In a push-in wire clamp, something must tie a leaf spring to the copper wall it presses wires against, so that no clamping force reaches the plastic housing. Take the wall's contact face and the top of the copper strip at its foot as datum. The wall is 1.0 mm thick and 3.1 mm wide, with lugs stamped 4.5 mm across and 1.0 mm high and staked in place to 4.3 and 1.2 mm, centred 1.4 and 3.8 mm up; the strip widens to 4.3 mm from 7.6 mm inboard. The spring's back lies 8.0 mm inboard. Its 4.3 mm shoulders rest 4.2 mm up, its 3.1 mm tail has a 1.5 × 1.4 mm eye centred 2.35 mm up, and its bow leans inboard above 5.8 mm. Its leg must stop 4.75 mm from the contact face. The wall leans outboard from 7.4 mm up. The pocket runs from a rib 8.45 mm inboard to 1.6 mm outboard, 4.5 mm wide. Its floor is 1.0 mm below the datum; its roof is 7.55 mm up at its lowest, and 11.0 mm up over the bow, whose top is 10.75 mm up. A screwdriver pushes with 40 N, and a pulled wire lifts the spring with 35 N. Four million are needed yearly.

A closed loop round spring and wall keeps the clamping force in metal. This one is a four-sided sleeve, stamped from 0.3 mm stainless 304 and folded with 0.3 mm inside radii. It measures 9.6 × 4.3 × 8.4 mm. A 0.7 mm seam stays open behind the copper wall. The sleeve is drawn closed, 3.7 mm wide inside, and would not pass the lugs, 4.5 mm across as stamped: its side plates must arrive 4° open each, and are pressed shut over the lugs, which are then staked tight in their windows.

Windows cut through the rear corners take the lugs. Notches in the front corners carry the spring's shoulders. The top is stepped down at the inboard end to clear the bow, and the step's edges turn in as two tabs that stop the leg.

At the foot, the inboard corner is cut away over the wide copper. A 2.3 mm tongue stands on the strip there and takes the blade's push.

A barb 1.2 mm wide, lanced from the inboard face, points down into the spring's eye. It is the weak spot: 35 N gives 35 × 0.4 / 0.018 = 780 MPa, past yield. It holds the spring against light tugs, and the pocket roof, 0.25 mm above the bow, must back it up. The eye meets the barb after 0.07 mm, so a hard pull bends the barb by 0.18 mm, for good, before the roof stops the spring.

CAD program (build123d, mm):

```python
"""Cage. A sleeve that takes the spring's force round contact wall and spring.

Origin: midway across the inboard face's outer plane, 8.3 mm inboard of the wall's contact face and 1.0 mm below the strip's top.
x runs toward the wall, z up. Constants named _X and _Z count from the whole terminal block's middle and sole.
"""

from build123d import *

METAL_W = 4.3
STRIP_W = 3.1
BAR_T = 1.0
BAR_Z = 16.6
WALL_X = 20.0
LUG_Z = (19.0, 21.4)
LUG = (METAL_W, 1.2)
CAGE_T, CAGE_R = 0.3, 0.3
CAGE_SEAM = 0.7  # stays open behind the contact wall
CAGE_X, CAGE_Z, CAGE_TOP = 11.7, BAR_Z, 25.0
CAGE_L = WALL_X + BAR_T + CAGE_T - CAGE_X
STOP_X, STOP_GAP = 15.25, 1.3  # the step's edges turn in as two tabs, which stop the leg where the blade bears on it
CAGE_STEP_X, CAGE_STEP_Z = STOP_X + CAGE_R, 23.5  # the flat plate ends here, and a tab's bend rounds the edge
NOTCH_W, NOTCH_Z, NOTCH_LEAD = 0.75, 21.8, 0.8
HEEL_L, HEEL_H = 1.4, 1.3  # the corner that is cut away over the bar
LUG_WINDOW = (CAGE_T + BAR_T + 0.1, LUG[1])
TONGUE_W = 2.3  # the inboard face stands on the bar with it, against the blade's push
BARB_Z, BARB_L, BARB_W, BARB_ANGLE = 20.5, 1.2, 1.2, 20  # lanced from the inboard face, it keeps the spring down


class Outline(BaseSketchObject):
    """A polygon whose corners are rounded where they have a radius."""

    def __init__(self, corners, mode=Mode.ADD):
        face = Face(Wire.make_polygon([c[:2] for c in corners]))
        for x, y, radius in (c for c in corners if len(c) == 3):
            face = face.fillet_2d(radius, [face.vertices().sort_by_distance((x, y, 0))[0]])
        super().__init__(face if face.normal_at().Z > 0 else -face, mode=mode)


def box(x0, z0, x1, z1):
    return [(x0, z0), (x1, z0), (x1, z1), (x0, z1)]


def strip(line, thickness, width):
    """Strip bent along a middle line that is drawn in the side view."""
    with BuildPart() as bent:
        with BuildSketch(Plane.XZ):
            trace(line, line_width=thickness)
        extrude(amount=width / 2, both=True)
    return bent.part


def barb_line():
    root = Vector(CAGE_T / 2, BARB_Z - CAGE_Z)
    with BuildLine() as middle:
        FilletPolyline(root + (0, CAGE_T), root, root + Vector(0, -BARB_L).rotate(Axis.Z, BARB_ANGLE), radius=CAGE_R + CAGE_T / 2)
    return middle.wire()


high, step, corner = CAGE_TOP - CAGE_Z, CAGE_STEP_Z - CAGE_Z, CAGE_R + CAGE_T
with BuildPart() as cage:
    with BuildSketch():
        RectangleRounded(CAGE_L, METAL_W, corner, align=(Align.MIN, Align.CENTER))
        offset(amount=-CAGE_T, mode=Mode.SUBTRACT)
        with Locations((CAGE_L, 0)):
            Rectangle(CAGE_L, CAGE_SEAM, mode=Mode.SUBTRACT)
    extrude(amount=high)
    # Step under the spring's bow, and the way in for the bar
    with BuildSketch(Plane.XZ):
        Outline(box(0, step, CAGE_STEP_X - CAGE_X, high))
        Outline([(0, 0), (HEEL_L, 0), (corner, HEEL_H), (0, HEEL_H)])
    extrude(amount=METAL_W, both=True, mode=Mode.SUBTRACT)
    # Through the corners: notches for the spring's shoulders, windows for the wall's lugs
    with BuildSketch(Plane.XZ.offset(STRIP_W / 2), Plane.XZ.offset(-METAL_W / 2)):
        Outline([(0, NOTCH_Z - CAGE_Z), (NOTCH_W, NOTCH_Z - CAGE_Z), (NOTCH_W, step - NOTCH_LEAD), (NOTCH_W + NOTCH_LEAD / 2, step), (0, step)])
        with Locations([(CAGE_L, z - CAGE_Z) for z in LUG_Z]):
            RectangleRounded(2 * LUG_WINDOW[0], LUG_WINDOW[1], CAGE_T / 2)
    extrude(amount=corner, mode=Mode.SUBTRACT)
    # Stop tabs behind the spring's leg
    with BuildSketch(Plane((STOP_X - CAGE_T - CAGE_X, 0, step))):
        RectangleRounded(CAGE_L, METAL_W, corner, align=(Align.MIN, Align.CENTER))
        offset(amount=-CAGE_T, mode=Mode.SUBTRACT)
        Rectangle(2 * corner, METAL_W, mode=Mode.INTERSECT)
        Rectangle(2 * corner, STOP_GAP, mode=Mode.SUBTRACT)
    extrude(amount=high - step)
    # Tongue down to the bar
    with Locations((0, 0, BAR_T)):
        Box(CAGE_T, TONGUE_W, HEEL_H - BAR_T, align=(Align.MIN, Align.CENTER, Align.MIN))
    # The barb points down into the spring's eye
    with Locations((0, 0, BARB_Z - CAGE_Z - BARB_L / 2)):
        Box(2 * CAGE_T, BARB_W, BARB_L, mode=Mode.SUBTRACT)
    add(strip(barb_line(), CAGE_T, BARB_W))

result = cage.part
```
